This is the load-bearing shank of a braked prosthetic knee; 1,500 a year. Datum is the knee axis, y rearward, z up, in mm.

- Knee head with washers: 37.9 wide, on a 12 mm axle in two 12 × 16 × 10 needle bearings. Its nose lands at z −8 when straight. At 132° its heels land at y −11.8, z −33 to −24.5.
- Damper: 33 wide, rocks 8°. Its eye, 28 wide, turns on an 8 mm pin at z −186 and pushes with 9.8 kN.
- Shank tube: 34 mm, enters 40 mm from z −240, removable.
- Main board on the front at y −21: M2.5 on 27 × 96, centred at z −112.
- Battery on the outer side: M3 at y −14.5, z −120 and −152.
- Angle sensor on the inner side: M2.5 at y ±5.5, z −11.
- Covers leave 75 across at the knee, 44 at the bottom. They are held by M3 screws: from behind at x ±25.5, z −13 and x ±17.6, z −188, and from the front at x ±12, z −17.5.
- Soft stops: a pad under the nose, 24 × 12, with two 3 mm pegs at x ±5, y −24; and a flexion stop behind it, on M3 at x ±12, z −17.5, which the head meets at 130°.

Push-off: 1,226 N, 120 ahead of the axis. Keep it light; expect sweat.

One channel, open to the rear, lets head and damper drop in and keeps both pivots in one piece. It is milled from 7075-T6 and anodised, with the pivot bores cut from one side so that they line up.

- The cheeks stand 38 mm apart. They are 10 mm thick at the knee, the full length of a bearing, and 4.5 mm below.
- At the damper's pin they close to 28.4 mm apart and 6.8 mm thick: 4.9 kN / (8 × 6.8) = 90 MPa.
- The front web is 3 mm thick. Two windows, 18 mm wide, lighten each cheek. Beside the upper one, push-off gives about 75 MPa.
- A bridge in front takes the head's nose, with a sunk bed for a soft pad. A rib across the channel takes its heels.
- The tube sits in a split clamp with a 1.6 mm slit and two M5 screws.

The part in build123d (millimetres):

```python
"""Frame."""

import math
from build123d import *

PITCH = {1.6: 0.35, 2: 0.4, 2.5: 0.45, 3: 0.5, 5: 0.8, 6: 1, 8: 1.25, 10: 1.5}
LEAD = 0.5  # lead-in of bores and shaft ends
SIDES = (-1, 1)
TUBE_D = 34
TUBE_BORE = 30
TUBE_IN = 40
PEG_D = 3
CALF_SCREWS = [(25.5, -13), (17.6, -188)]  # x, z
BEARING_SEAT = 15.97
BEARING_L = 10
NOSE_Z = -8
EYE_PIN_D = 8
FRAME_IN, FRAME_W, FRAME_TOP_W, FRAME_LOW_W, FRAME_LOW_IN = 38, 47, 58, 42, 28.4
BOSS_R, WEB_FRONT, WEB_BACK, FRAME_BACK, FRAME_R, CHEEK_Z = 16, -21, -18, 20, 6.5, -29
BRIDGE_FRONT, BRIDGE_TOP, BRIDGE_BOTTOM, BRIDGE_SCREW = -30, -11, -28, (12, -17.5)
FRAME_BOTTOM, FRAME_FLOOR, PIVOT_Z = -240, -198.5, -186
CLAMP_D, CLAMP_TOP, CLAMP_LUG_W, CLAMP_BACK, CLAMP_SLIT = 41, -201, 20, 29.5, 1.6
CLAMP_SCREW, CLAMP_SCREW_Y, CLAMP_SCREWS, CLAMP_SEAT = 5, 23.5, (-231, -211), 6.5
WINDOW_W, WINDOWS = 18, [(-90, -44), (-160, -100)]
BUMPER_PEG, BUMPER_W, BUMPER_SQUEEZE = (5, -24), 24, 0.4  # peg: x, y
ANVIL_Y = -11.8
ANVIL_Z = (-33, -24.5)
BOARD_SCREW = 2.5
MAIN_Z = -112
MAIN_HOLES = (27, 96)
ANGLE_HOLES = [(-5.5, -11), (5.5, -11)]
CELL_Z = -136
TRAY_SCREW_Y = -14.5
TRAY_SCREW_PITCH = 32


def sin(degrees):
    return math.sin(math.radians(degrees))


def cos(degrees):
    return math.cos(math.radians(degrees))


def tan(degrees):
    return math.tan(math.radians(degrees))


MAIN_SCREWS = [(x * MAIN_HOLES[0] / 2, MAIN_Z + z * MAIN_HOLES[1] / 2) for x in SIDES for z in SIDES]
TRAY_SCREWS = [(TRAY_SCREW_Y, CELL_Z + z * TRAY_SCREW_PITCH / 2) for z in SIDES]
UP = Rot(0, 0, 0)
DOWN = Rot(180, 0, 0)
REAR = Rot(-90, 0, 0)
OUTER = Rot(0, 90, 0)
INNER = Rot(0, -90, 0)
CUT = Mode.SUBTRACT


def barrel(d, z0, z1, at=UP, mode=Mode.ADD):
    """A cylinder from z0 to z1 along the z of a place."""
    with Locations(at * Pos(0, 0, (z0 + z1) / 2)):
        Cylinder(d / 2, abs(z1 - z0), mode=mode)


def taper(d0, d1, z0, z1, at=UP, mode=Mode.ADD):
    """A cone from d0 at z0 up to d1 at z1."""
    with Locations(at * Pos(0, 0, (z0 + z1) / 2)):
        Cone(d0 / 2, d1 / 2, z1 - z0, mode=mode)


def block(xs, ys, zs, mode=Mode.ADD):
    with Locations((sum(xs) / 2, sum(ys) / 2, sum(zs) / 2)):
        Box(*(abs(b - a) for a, b in (xs, ys, zs)), mode=mode)


def drilled(at, d, depth, point=140, lead=0.0):
    """A hole into the face at a place, with the drill's point beyond its depth and a lead-in at its mouth."""
    barrel(d, -depth, 0, at, CUT)
    if point < 180:
        taper(0, d, -depth - d / 2 / tan(point / 2), -depth, at, CUT)
    if lead:
        taper(d, d + 2 * lead, -lead, 0, at, CUT)


def tapped(at, d, depth, pitch=None, point=140):
    """A blind thread, with its core hole two pitches deeper."""
    pitch = pitch or PITCH[d]
    drilled(at, d - pitch, depth + 2 * pitch, point)
    barrel(d, -depth, 0, at, CUT)


def outline(plane, *corners):
    """A closed sketch. A corner (u, v, r) is rounded; ("arc", u, v) between two corners is a point of the arc that joins them."""
    with BuildSketch(plane) as sketch:
        with BuildLine():
            ring = [*corners, corners[0]]
            for k, here in enumerate(corners):
                if here[0] == "arc":
                    ThreePointArc(ring[k - 1][:2], here[1:], ring[k + 1][:2])
                elif ring[k + 1][0] != "arc":
                    Line(here[:2], ring[k + 1][:2])
        make_face()
        for u, v, r in (c for c in corners if len(c) == 3 and c[0] != "arc"):
            fillet(sketch.vertices().sort_by_distance((u, v, 0))[0], r)
    return sketch.sketch


def both_sides(half):
    """The corners of a symmetric outline, from those of its right half."""
    return [*half, *(("arc", -c[1], c[2]) if c[0] == "arc" else (-c[0], *c[1:]) for c in reversed(half))]


def mirrored(places):
    return [(side * x, z) for x, z in places for side in SIDES]


def frame_side():
    """The frame from the side: bearing boss, bridge, straight web and clamp lugs."""
    r, flare = FRAME_R + 2, WEB_FRONT - BRIDGE_FRONT
    return outline(Plane.YZ, (WEB_FRONT, FRAME_BOTTOM), (CLAMP_BACK, FRAME_BOTTOM, 3), (CLAMP_BACK, CLAMP_TOP - 3, 4), (FRAME_BACK, FRAME_FLOOR - 1, r), (FRAME_BACK, -80, 30),
                   (BOSS_R, -58, 30), (BOSS_R, 0), ("arc", 0, BOSS_R), (BOSS_R * cos(140), BOSS_R * sin(140)), (BRIDGE_FRONT, (BOSS_R - BRIDGE_FRONT * cos(140)) / sin(140)),
                   (BRIDGE_FRONT, BRIDGE_BOTTOM, 4), (WEB_FRONT, BRIDGE_BOTTOM - 2 * flare, 20))


def frame_front():
    top, middle, low = FRAME_TOP_W / 2, FRAME_W / 2, FRAME_LOW_W / 2
    return outline(Plane.XZ, *both_sides([(low, FRAME_BOTTOM), (low, PIVOT_Z + 9, 10), (middle, PIVOT_Z + 15, 10), (middle, CHEEK_Z - 9, 10), (top, CHEEK_Z, 4), (top, BOSS_R + 1)]))


def frame_pocket():
    wide, narrow = FRAME_IN / 2, FRAME_LOW_IN / 2
    return outline(Plane.XZ.offset(-WEB_BACK), *both_sides([(narrow, FRAME_FLOOR, FRAME_R - 0.3), (narrow, PIVOT_Z + 5), (wide, PIVOT_Z + 11, FRAME_R), (wide, 40)]))


def anvil_plan():
    """The rib across the channel, blended into both cheeks."""
    (low, high), wide, run = ANVIL_Z, FRAME_IN / 2, FRAME_R + 1
    return outline(Plane.XZ.offset(-WEB_BACK), *both_sides([(wide, low, FRAME_R), (wide, low - run), (wide + 1, low - run), (wide + 1, high + run), (wide, high + run), (wide, high, FRAME_R)]))


def clamp_plan():
    half, r = CLAMP_LUG_W / 2, CLAMP_D / 2
    root = math.sqrt(r * r - half * half)
    return outline(Plane.XY, (-half, root, FRAME_R + 2), ("arc", 0, -r), (half, root, FRAME_R + 2), (half, 50), (-half, 50))


def calf_seats():
    return [Pos(x, BOSS_R if z > BRIDGE_BOTTOM else FRAME_BACK, z) * REAR for x, z in mirrored(CALF_SCREWS)]


with BuildPart() as frame:
    extrude(frame_side(), FRAME_TOP_W / 2, both=True)
    extrude(frame_front(), 40, both=True, mode=Mode.INTERSECT)
    with BuildSketch(Plane.XY.offset(FRAME_BOTTOM)):
        Rectangle(70, 70)
        add(clamp_plan(), mode=CUT)
    extrude(amount=CLAMP_TOP - FRAME_BOTTOM, mode=CUT)
    extrude(frame_pocket(), 60, dir=(0, 1, 0), mode=CUT)
    extrude(anvil_plan(), ANVIL_Y - WEB_BACK, dir=(0, 1, 0))
    block((-FRAME_IN / 2, FRAME_IN / 2), (BRIDGE_FRONT, 0), (NOSE_Z - BUMPER_SQUEEZE, BOSS_R), CUT)  # mouth; the nose lands on its floor once the bumper is squeezed
    block((-BUMPER_W / 2 - 1, BUMPER_W / 2 + 1), (BRIDGE_FRONT, 0), (BRIDGE_TOP, BOSS_R), CUT)
    with BuildSketch(Plane.YZ):
        for low, high in WINDOWS:
            with Locations((0, (low + high) / 2)):
                SlotOverall(high - low, WINDOW_W, rotation=90)
    extrude(amount=FRAME_W, both=True, mode=CUT)
    # Clamp for the standard 34 mm tube
    drilled(Pos(0, 0, FRAME_BOTTOM) * DOWN, TUBE_D + 0.05, TUBE_IN, 180, 0.8)
    barrel(TUBE_BORE - 6, FRAME_BOTTOM, FRAME_FLOOR + 2, mode=CUT)
    block((-CLAMP_SLIT / 2, CLAMP_SLIT / 2), (0, 40), (FRAME_BOTTOM, FRAME_FLOOR), CUT)
    for z in CLAMP_SCREWS:
        place = Pos(0, CLAMP_SCREW_Y, z) * OUTER
        barrel(CLAMP_SCREW, -FRAME_W, 0, place, CUT)
        barrel(CLAMP_SCREW + 0.5, 0, FRAME_W, place, CUT)
        barrel(9, CLAMP_SEAT, FRAME_W, place, CUT)
    for way in (OUTER, INNER):
        drilled(way * Pos(0, 0, FRAME_TOP_W / 2), BEARING_SEAT, BEARING_L, 180, LEAD)
        drilled(Pos(0, 0, PIVOT_Z) * way * Pos(0, 0, FRAME_LOW_W / 2), EYE_PIN_D, FRAME_LOW_W / 2, 180, 0.3)
    for x, y in mirrored([BUMPER_PEG]):
        drilled(Pos(x, y, BRIDGE_TOP), PEG_D + 0.2, PEG_D + 0.5)
    for x, z in mirrored([BRIDGE_SCREW]):
        barrel(3, BRIDGE_FRONT, WEB_BACK, Pos(x, 0, z) * REAR, CUT)
    for x, z in MAIN_SCREWS:
        barrel(BOARD_SCREW, WEB_FRONT, WEB_BACK, Pos(x, 0, z) * REAR, CUT)
    for place in calf_seats():
        tapped(place, 3, 7)
    for y, z in ANGLE_HOLES:
        tapped(Pos(-FRAME_TOP_W / 2, y, z) * INNER, BOARD_SCREW, 6)
    for y, z in TRAY_SCREWS:
        barrel(3, FRAME_IN / 2, FRAME_W / 2, Pos(0, y, z) * OUTER, CUT)

result = frame.part
```
